The metal fingers of a serving robot need a surface that holds a drink without crushing it.

- Each finger ends in two flat prongs, 21 mm wide and 50 mm long, with rounded outer corners. Each prong gets one pad.
- With the fingers parallel, the metal faces of opposite prongs are 76 mm apart. A carton 70 mm wide should then be held flat.
- Grip: 6.6 N a finger in steady work and up to 20 N for a short while, shared by two pads.
- Load: 0.5 kg, held by friction alone. Cartons may be damp.
- Worn pads are replaced in the laboratory.
- Sixteen a year, and spares.

Rubber grips smooth card and gives way to it. The pad is a plain block, cut from sheet and glued on, so a worn one is peeled off and renewed.

The thickness follows from the carton: (76 − 70) / 2 = 3 mm on each side.

At 40 x 19 mm the pad leaves 1 mm of prong along each side, so no edge hangs over and catches. The corners are rounded to 4 mm, as sharp ones would lift first.

Less their rounded corners, two pads offer 1,490 mm², so 20 N presses with only 0.013 MPa, which a full carton stands. With a friction of 0.6, the 4.9 N load needs 4.1 N of grip, which is under the steady 6.6 N. Damp card may need more, and has to be tried.

The model, in build123d:

```python
"""Finger pad."""

from build123d import *

FINGER_PAD, FINGER_PAD_T = (40, 19), 3


def box_at(x, y, z, radius=0, mode=Mode.ADD):
    """A block between three pairs of coordinates, its upright edges rounded."""
    size = [abs(b - a) for a, b in (x, y, z)]
    block = Solid.make_box(*size, Plane((min(x), min(y), min(z))))
    add(block.fillet(radius, block.edges().filter_by(Axis.Z)) if radius else block, mode=mode)


with BuildPart() as pad:
    box_at((-FINGER_PAD[0] / 2, FINGER_PAD[0] / 2), (-FINGER_PAD[1] / 2, FINGER_PAD[1] / 2), (0, FINGER_PAD_T), 4)

result = pad.part
```
